This fitting carries adhesive or solvent from a dispensing port to a needle. Heights are from its inlet end.
- Inlet: 1/4-18 NPT male, pitch diameter 12.126 mm at height 0, pipe diameter 13.716 mm; tightened by open spanner to 15 N m.
- Outlet: male Luer cone, 3.925 to 3.990 mm at the tip, 6% taper, bore 2.9 mm at most. The tip lies at 36.1 to 36.4 mm.
- A brass lock sleeve (yield 310 MPa), 9.5 mm outside, rests its foot at 23.3 mm. Its seat is 6.990 to 7.000 mm up to 27.0 mm, opening to 7.46 mm over the lowest 0.4 mm. Drain slots start at 27.0 mm and stay open.
- The sleeve must hold against 120 N and 0.17 N m.
- Clear passage 2 mm or more, at 7 bar.
- Solvents, ethanol, steam at 121 °C.
- 20,000 a year, cheaply made.

A straight fitting with a spanner grip comes cheaply from hexagon bar, so I saw 14 mm stock and turn both ends. The flats stay as drawn and just contain the 13.716 mm pipe diameter. Free-cutting brass C360 keeps machining quick; 5 µm of nickel protects it.

The sleeve is held by a press fit. The spigot measures 7.010 to 7.025 mm plated, so it is 0.010 to 0.035 mm tight. It ends at 27.0 mm, level with the drain slots. Its 0.2 mm root radius fits inside the sleeve's lead-in.

A 5 mm inlet goes 25.5 mm deep, leaving only 10 mm to drill at 2.4 mm. It also hollows the lower spigot, which then gives and eases the strain on the sleeve.

The cone is cut to 3.95 mm at the tip, 3.96 mm plated, near mid-limit. The tip, at 36.3 mm, has a 0.4 mm radius. At the pipe end, a chamfer from below the thread root gives a clean start.

CAD program (FreeCAD, mm):

```python
"""Body."""

import math

import FreeCAD as App
import Part
from FreeCAD import Vector

PIPE_D, PIPE_PITCH, PIPE_TAPER, PIPE_FLANK = 13.716, 25.4 / 18, 1 / 16, 30
PIPE_PITCH_D = 12.126  # at the small end
PIPE_CREST_FLAT, PIPE_ROOT_FLAT = 0.14, 0.1
PIPE_LEN, PIPE_THREAD_LEN, PIPE_CHAMFER = 15, 14.4, 1.1
INLET_D, INLET_DEPTH, INLET_CHAMFER = 5, 25.5, 0.4  # runs up into the spigot, which then gives under the collar
DRILL_POINT = 118
HEX_AF = 14
HEX_LEN, HEX_CORNER_D, HEX_FACE_D, HEX_CHAMFER = 7.5, 16, 13.9, 0.8
COLLAR_D, COLLAR_LEN, COLLAR_DEPTH = 9.5, 11.5, 7
FOOT_R = 0.8
LOCK_CREST_D = 7
CONE_D, CONE_TAPER, CONE_FOOT_R = 3.95, 0.06, 0.4
TIP_OUT, TIP_R = 2.3, 0.4
BORE_D, BORE_CHAMFER = 2.4, 0.25
PRESS = 0.01  # as cut, and the least that the plated pieces may have
SPIGOT_EDGE_R, SPIGOT_ROOT_R = 0.15, 0.2
HEX_TOP = PIPE_LEN + HEX_LEN
MOUTH = HEX_TOP + COLLAR_LEN
FLOOR = MOUTH - COLLAR_DEPTH
SHOULDER = HEX_TOP + FOOT_R
TIP = MOUTH + TIP_OUT
PIPE_CREST_D = PIPE_PITCH_D + (PIPE_PITCH / 2 - PIPE_CREST_FLAT) / math.tan(math.radians(PIPE_FLANK))
PIPE_ROOT_D = PIPE_PITCH_D - (PIPE_PITCH / 2 - PIPE_ROOT_FLAT) / math.tan(math.radians(PIPE_FLANK))
PIPE_HEIGHT = (PIPE_CREST_D - PIPE_ROOT_D) / 2
PIPE_END_D = PIPE_CREST_D + PIPE_CHAMFER * (PIPE_TAPER - 2)
TAPER_LEN = (PIPE_D - PIPE_CREST_D) / PIPE_TAPER
CONE_FOOT_D = CONE_D + CONE_TAPER * (TIP - FLOOR)
SPIGOT_D = LOCK_CREST_D + PRESS


def point_length(d):
    """Length of a twist drill's point."""
    return d / 2 / math.tan(math.radians(DRILL_POINT / 2))


def polyline(*points):
    """Straight edges through (x, z) points on the XZ plane."""
    return Part.makePolygon([Vector(x, 0, z) for x, z in points])


def turned(wire):
    """Solid of revolution about Z from a closed profile."""
    return Part.Face(wire).revolve(Vector(0, 0, 0), Vector(0, 0, 1), 360)


def groove_turn(root_d, z, lead, flat, flank, height, taper=0):
    """One right-hand turn of a thread's groove, rising from z; height is negative in an inside thread."""
    r, reach = root_d / 2, 1.05 * height
    half = flat / 2 + abs(reach) * math.tan(math.radians(flank))
    cone_angle = math.atan(taper / 2)
    path = Part.makeHelix(lead, lead / math.cos(cone_angle), r, math.degrees(cone_angle))
    path.translate(Vector(0, 0, z))
    profile = polyline((r, z - flat / 2), (r + reach, z - half), (r + reach, z + half), (r, z + flat / 2),
                       (r, z - flat / 2))
    return path.makePipeShell([profile], True, True)


# Turned outside: pipe end, chamfered hexagon, fillet, spigot and sealing cone
outside = polyline((COLLAR_D / 2, SHOULDER), (SPIGOT_D / 2, SHOULDER), (SPIGOT_D / 2, FLOOR), (CONE_FOOT_D / 2, FLOOR),
                   (CONE_D / 2, TIP), (0, TIP), (0, 0), (PIPE_END_D / 2, 0), (PIPE_END_D / 2 + PIPE_CHAMFER, PIPE_CHAMFER),
                   (PIPE_D / 2, TAPER_LEN), (PIPE_D / 2, PIPE_LEN),
                   (HEX_CORNER_D / 2, PIPE_LEN + HEX_CHAMFER), (HEX_CORNER_D / 2, HEX_TOP - HEX_CHAMFER),
                   (HEX_FACE_D / 2, HEX_TOP), (COLLAR_D / 2 + FOOT_R, HEX_TOP))
mid = FOOT_R * (1 - math.sqrt(0.5))
foot = Part.Arc(Vector(COLLAR_D / 2 + FOOT_R, 0, HEX_TOP), Vector(COLLAR_D / 2 + mid, 0, HEX_TOP + mid),
                Vector(COLLAR_D / 2, 0, SHOULDER)).toShape()
body = turned(Part.Wire(outside.Edges + [foot]))
for d, z, radius in ((SPIGOT_D, SHOULDER, SPIGOT_ROOT_R), (SPIGOT_D, FLOOR, SPIGOT_EDGE_R),
                     (CONE_FOOT_D, FLOOR, CONE_FOOT_R), (CONE_D, TIP, TIP_R)):
    edges = [e for e in body.Edges if isinstance(e.Curve, Part.Circle)
             and abs(e.Curve.Radius - d / 2) < 1e-5 and abs(e.CenterOfMass.z - z) < 1e-5]
    body = body.makeFillet(radius, edges)

# Flats of the bar
corner_r = HEX_AF / 2 / math.cos(math.radians(30))
corners = [Vector(corner_r * math.cos(math.radians(60 * i)), corner_r * math.sin(math.radians(60 * i)), 0)
           for i in range(6)]
bar = Part.Face(Part.makePolygon(corners + corners[:1])).extrude(Vector(0, 0, TIP))
body = body.common(bar).removeSplitter()

# Inlet and bore, countersunk at both ends
body = body.cut(turned(polyline(
    (0, 0), (INLET_D / 2 + INLET_CHAMFER, 0), (INLET_D / 2, INLET_CHAMFER), (INLET_D / 2, INLET_DEPTH),
    (BORE_D / 2, INLET_DEPTH + point_length(INLET_D - BORE_D)), (BORE_D / 2, TIP - BORE_CHAMFER),
    (BORE_D / 2 + BORE_CHAMFER, TIP), (0, TIP), (0, 0))))

# Tapered pipe thread
for turn in range(math.ceil(PIPE_THREAD_LEN / PIPE_PITCH)):
    z = PIPE_THREAD_LEN - (turn + 1) * PIPE_PITCH
    body = body.cut(groove_turn(PIPE_ROOT_D + z * PIPE_TAPER, z, PIPE_PITCH, PIPE_ROOT_FLAT, PIPE_FLANK, PIPE_HEIGHT,
                                PIPE_TAPER))

result = body
Part.show(result)
```
